- Job: front half of a toy robot's left arm, with a claw hand that carries nothing. A child lifts the arm sideways by hand, through 86 degrees, and it must stay put.
- Datum: shoulder axis, which runs front to back, at the seam between the arm's halves.
- Body: a fixed post 6.2 mm across on the axis. Two domes with rims of 11.3 mm radius leave a slot for the arm, 3.7 mm to each side of the seam.
- Friction: a rubber ring, 6 mm bore and 1.5 mm cord, sits on the post at the seam.
- Rear half: closes at the seam with two 2.3 x 8 mm tapping screws from behind, 17.7 mm outward and 17.5 down, and 30.2 outward and 38.5 down.
- Loads: 90 N along the arm; 67 N front to back at the palm, 40 mm outward and 57 down.
- Room: hanging, at most 48 mm outward of the axis, for the carton.
- Quantity: 60,000 a year.

The 67 N across the palm decides this part. It bends the web between shoulder ring and arm with a lever of about 54 mm. With both halves acting together, the web is 16 x 7 mm: 67 x 54 / 131 = 28 MPa, against about 42 at yield for ABS. As two loose leaves it would reach 55. So the ring carries a spigot, 1.4 mm high, with eight crush ribs that take up the play in the rear half.

Each half of the ring is 3.5 mm thick, which leaves 0.2 mm to the dome. Its groove squeezes the rubber cord to about 1.2 mm for friction. Four ribs, 1.1 mm thick, lead the web's load into the hollow upper arm.

Moulded ABS gives 1.6 mm walls, two screw bosses and a lip along the lower arm in one shot. Thumb, fingers and the sunk panels are all drafted toward the front.

The model, in build123d:

```python
"""Left arm front."""

import math
from functools import cache
from build123d import *

FRONT, REAR = -1, 1
WALL = 1.6
DRAFT = 0.6  # degrees
SLOPE = math.tan(math.radians(DRAFT))
GAP = 0.2
FAR = 70  # beyond the skin
PILOT_D, CLEAR_D, WELL_D = 1.9, 2.6, 5
BOSS_D, TUBE_D, SPIGOT = 5, 7.6, 1.2
LIP_H, LIP_SKIN, LIP_PLAY = 1.3, 0.8, 0.08  # a lip of each front shell lies in a rebate behind the rear shell's skin
BALL_R = 11.3
BAND = 7
POST_D, RING_BORE = 6.2, 6.7
O_RING = (6, 1.5)  # bore x cord, squeezed between post and ring so that the arm keeps its pose
RING_KEY, KEY_PLAY = (5.4, 7, 1.4), 0.25  # radii and height of the spigot that makes the ring's two halves bend as one
CRUSH_RIBS = 8  # on the spigot: they take up its play
UPPER_ARM = [(16.2, 7.2, 3), (12.6, -3.6, 5), (8, -10, 3), (1.8, -14.4, 2.5), (10.2, -26.6, 5), (19, -32.4, 2), (31.4, -21.6, 2.5), (26.6, -4, 9)]
ELBOW = [(28, -18), (14.6, -29), (21.6, -37.4), (34.6, -25.6)]
FOREARM = [(35.6, -18.6, 3), (27.2, -27, 5), (17.6, -36.4, 2.5), (24.8, -51.2, 4), (33.8, -50.8, 4), (41.6, -45.4, 2.5), (39.6, -29, 7)]
HAND = [(38.4, -42, 1), (27.6, -44, 1), (28.4, -52.6, 2), (34.4, -59.4, 2), (38.6, -65.6, 1.5), (46.4, -67, 2.5), (48.2, -58.6, 4), (45, -50.6, 4)]
UPPER_PANEL = [(17.4, -5.6), (4, -22.7), (13, -31.2), (24.6, -20.4)]
FORE_PANEL = [(32.8, -28.6), (18, -42.8), (20.6, -48.5), (35.8, -42.4)]
PANEL_DEPTH, PANEL_END = 0.5, 3  # the panels run on round the arm's inner edge, and end this far from the seam
UPPER_H, ELBOW_H, FORE_H, HAND_H = 11.2, 8, 10, 8.2  # half thickness
PILLOW = [(0, 0), (0.35, 0.07), (0.65, 0.26), (0.87, 0.58), (1, 1)]  # share of the height, share of the edge's roll
ROLL, HAND_ROLL = 3.6, 2.2
MIDDLE_FINGER = [(39.6, -62.4, 1), (31.8, -75, 1.5), (35.8, -78.6, 2), (46.4, -67.2, 2), (46, -62.6, 1)]
OUTER_FINGER = [(40.4, -62, 1), (33.2, -73.2, 1.2), (36.6, -76.6, 1.5), (45.4, -66.8, 1.5), (45.2, -62.2, 1)]
THUMB = [(27, -48, 1), (26.4, -66, 1), (29.2, -66.6, 1), (35, -56, 3), (34.4, -48, 1)]
THUMB_BACK = [(-52, 0), (-56, 4.6), (-68, 6.2)]  # its back leaves the seam toward the tip: z, depth
HAND_HOLLOW = [(29.6, -42), (30.3, -51.8), (36.1, -58.2), (41.4, -66), (45.2, -63), (44.4, -55), (37.4, -45.6), (37, -42)]
FINGER_HOLLOW = [(41.6, -63), (35.4, -73.1), (36.8, -74.2), (43.6, -65.4)]
MIDDLE_H, FINGER_H, THUMB_H = 2.4, 6.8, 9.4
WEB_W, WEB_ANGLE = 16, -34
WEB_RIBS, WEB_RIB_T = [(-6.3, 23.8), (-2.9, 23.8), (2.2, 35), (6.4, 31)], 1.1  # place across the web and reach from the shoulder
ARM_LIPS = [(-80, -19.5)]  # from the fingertips up to the web's ribs
ARM_SCREWS = [(17.7, -17.5), (30.2, -38.5)]
UP = (Align.CENTER, Align.CENTER, Align.MIN)


def outline(points, y=0, inset=0, rounding=1):
    """A face on the front view through corners (x, z), anticlockwise. A corner is rounded over its third number."""
    corners = [Vector(p[0], y, p[1]) for p in points]
    ways = [(b - a).normalized() for a, b in zip(corners, corners[1:] + corners[:1])]
    inward = [Vector(-w.Z, 0, w.X) for w in ways]
    corners = [c + (inward[k - 1] + inward[k]) * (inset / (1 + inward[k - 1].dot(inward[k]))) for k, c in enumerate(corners)]
    sides = [(b - a).length for a, b in zip(corners, corners[1:] + corners[:1])]
    arcs = []
    for k, (p, c) in enumerate(zip(points, corners)):
        reach = min(p[2] if len(p) > 2 else rounding, 0.47 * sides[k - 1], 0.47 * sides[k])
        arcs.append(Edge.make_tangent_arc(c - ways[k - 1] * reach, ways[k - 1], c + ways[k] * reach))
    return Face(Wire([e for a, b in zip(arcs, arcs[1:] + arcs[:1]) for e in (a, Edge.make_line(a @ 1, b @ 0))]))


def prism(points, inset=0, near=1, far=-FAR, draft=0, rounding=1):
    """The outline drawn out along y from near to far; with draft it narrows on the way."""
    start = outline(points, near, inset, rounding)
    if not draft:
        return Solid.extrude(start, (0, far - near, 0))
    end = outline(points, far, inset + abs(far - near) * math.tan(math.radians(draft)), rounding)
    return Solid.make_loft([start.outer_wire(), end.outer_wire()], True)


def turned(profile, axis=Plane.XY, smooth=False):
    """A profile of (radius, height) points, closed along its axis and revolved."""
    ends = [(0, p[1]) for p in (profile[-1], profile[0]) if p[0]]
    with BuildPart() as part:
        with BuildSketch(Plane.XZ):
            with BuildLine():
                (Spline if smooth else Polyline)(*profile)
                Polyline(profile[-1], *ends, profile[0])
            make_face()
        revolve(axis=Axis.Z)
    return axis.location * part.solid()


def toward(x, y, z, way=REAR):
    """A plane at that point whose normal points to the rear or the front."""
    return Plane((x, y, z), x_dir=(1, 0, 0), z_dir=(0, way, 0))


def sided(shape, way):
    return shape if way == FRONT else shape.mirror(Plane.XZ)


def pillow(points, height, inset, roll=ROLL):
    """A block of the arm: its outline rolls in toward a flat front."""
    roll -= 0.6 * inset
    return Solid.make_loft([outline(points, -(height - 1.3 * inset) * up, inset + roll * over).outer_wire() for up, over in PILLOW])


def bevelled(points, height, edge):
    """A finger: drafted sides with a bevel round its front."""
    levels = [(0, 0), (height - edge, 0.03 * height), (height, 0.03 * height + edge)]
    return Solid.make_loft([outline(points, -y, less).outer_wire() for y, less in levels], True)


def behind_thumb():
    """The room between the thumb and the seam, beside the palm."""
    side = Wire.make_polygon([(24, -depth, z) for z, depth in THUMB_BACK] + [(24, 0, THUMB_BACK[-1][0])])
    return Solid.extrude(Face(side), (12, 0, 0)) - prism(HAND, -0.35, -10, 1, draft=1)


@cache
def arm_form(way, inset=0):
    """Half the left arm about its shoulder; with inset, the room in it."""
    with BuildPart() as part:
        add(pillow(UPPER_ARM, UPPER_H, inset))
        add(pillow(ELBOW, ELBOW_H, inset))
        add(pillow(FOREARM, FORE_H, inset))
        if inset:
            add(prism(HAND_HOLLOW, inset - WALL, 0, inset + 0.6 - HAND_H, draft=3))
            add(prism(FINGER_HOLLOW, inset - WALL, 0, inset + 0.4 - FINGER_H, draft=2, rounding=0.6))
        else:
            add(pillow(HAND, HAND_H, 0, HAND_ROLL))
            add(bevelled(MIDDLE_FINGER, MIDDLE_H, 0.5))
            add(bevelled(OUTER_FINGER, FINGER_H, 0.9))
            if way == FRONT:
                add(bevelled(THUMB, THUMB_H, 0.9) - behind_thumb())
                for panel, block, height in ((UPPER_PANEL, UPPER_ARM, UPPER_H), (FORE_PANEL, FOREARM, FORE_H)):
                    add(prism(panel, -0.4, -height - 1, -PANEL_END, draft=3) - pillow(block, height, PANEL_DEPTH), mode=Mode.SUBTRACT)
    return sided(part.solid(), way)


def past_seam(form, inset, depth):
    """A front form's face on the seam, that far under its skin, drawn out into the rear shell."""
    return Solid.extrude(form(FRONT, inset).faces().filter_by(Plane.XZ).sort_by(Axis.Y)[-1], (0, depth, 0))


def bands(runs, grow=0):
    return Compound([Solid.make_box(200, 10, high - low + 2 * grow, Plane((-100, -5, low - grow))) for low, high in runs])


def lip(form, runs):
    """The inner half of a front shell's wall, where it runs on past the seam."""
    return (past_seam(form, LIP_SKIN + LIP_PLAY, LIP_H) - past_seam(form, WALL, LIP_H + 1)) & bands(runs)


def rebate(form, runs):
    """What the rear shell's wall leaves free for the lip."""
    return past_seam(form, LIP_SKIN, LIP_H + GAP) & bands(runs, GAP)


def boss(at, length, d=BOSS_D):
    """The boss that a screw cuts into, with a lead-in on its tip and on its pilot hole."""
    pilot = PILOT_D / 2
    hole = turned([(pilot - SLOPE * (length - 0.5), -length), (pilot, -0.5), (pilot + 0.3, 0)], at)
    return turned([(d / 2 + SLOPE * length, -length), (d / 2, -0.3), (d / 2 - 0.3, 0)], at) - hole


def tube(at, length, d=TUBE_D):
    """The tube that carries a screw's head, and locates on the boss."""
    return turned([(d / 2, -SPIGOT), (d / 2 + SLOPE * (length + SPIGOT), length)], at)


def well(at, length, d=BOSS_D):
    """The tube's socket, clearance hole and well."""
    socket, clear, head = d / 2 + 0.1, CLEAR_D / 2, WELL_D / 2
    return turned([(socket + 0.2, -SPIGOT), (socket, 0.3 - SPIGOT), (socket, 0), (clear, 0), (clear, WALL), (head, WALL), (head + SLOPE * length, length)], at)


def along_web(across, width, start, end):
    """A strip that runs from the ring into the upper arm."""
    corners = [(start, across - width / 2), (end, across - width / 2), (end, across + width / 2), (start, across + width / 2)]
    return [tuple(Vector(corner).rotate(Axis.Z, WEB_ANGLE))[:2] for corner in corners]


def ring_key(play=0):
    """The spigot on the ring's front half; with play, its groove in the rear half."""
    inner, outer, height = RING_KEY
    with BuildPart() as part:
        with BuildSketch(toward(0, 0, 0)):
            Circle(outer + play / 2)
            Circle(inner - play / 2, mode=Mode.SUBTRACT)
        extrude(amount=height + play)
        if not play:
            chamfer(part.edges().group_by(Axis.Y)[-1], 0.3)
            with Locations(toward(0, 0, 0)), PolarLocations(outer - 0.4, CRUSH_RIBS):
                Cone(0.6, 0.45, height - 0.3, align=UP)
    return part.part


@cache
def arm_half(way):
    """Half of the left arm, with its share of the ring and of the O-ring's groove. The front half's lip and spigot key into the rear half."""
    seam, thick = toward(0, 0, 0, way), BAND / 2
    groove = POST_D / 2 + 0.83 * O_RING[1]
    with BuildPart() as part:
        add(arm_form(way))
        add(turned([(BALL_R, 0), (BALL_R - 0.1, thick - 0.3), (BALL_R - 0.4, thick)], seam))
        add(prism(along_web(0, WEB_W, 6, 19), 0, 0, way * thick, 1, 0.5))
        ribs = [prism(along_web(across, WEB_RIB_T, BALL_R, reach), -0.1, way * UPPER_H, 0, DRAFT, 0.2) for across, reach in WEB_RIBS]
        add(arm_form(way, WALL) - ribs, mode=Mode.SUBTRACT)
        if way == FRONT:
            add([lip(arm_form, ARM_LIPS), ring_key()])
        else:
            add([rebate(arm_form, ARM_LIPS), ring_key(KEY_PLAY)], mode=Mode.SUBTRACT)
        add(turned([(groove, 0), (groove, 0.6 * O_RING[1]), (RING_BORE / 2, 0.6 * O_RING[1]), (RING_BORE / 2, thick - 0.4), (RING_BORE / 2 + 0.4, thick)], seam), mode=Mode.SUBTRACT)
        for (x, z), height in zip(ARM_SCREWS, (UPPER_H, FORE_H)):
            at = toward(x, SPIGOT, z)
            if way == FRONT:
                add(boss(at, height + SPIGOT - WALL))
            else:
                add(tube(at, height - SPIGOT - WALL))
                add(well(at, height), mode=Mode.SUBTRACT)
    return part.part


result = arm_half(FRONT)
```
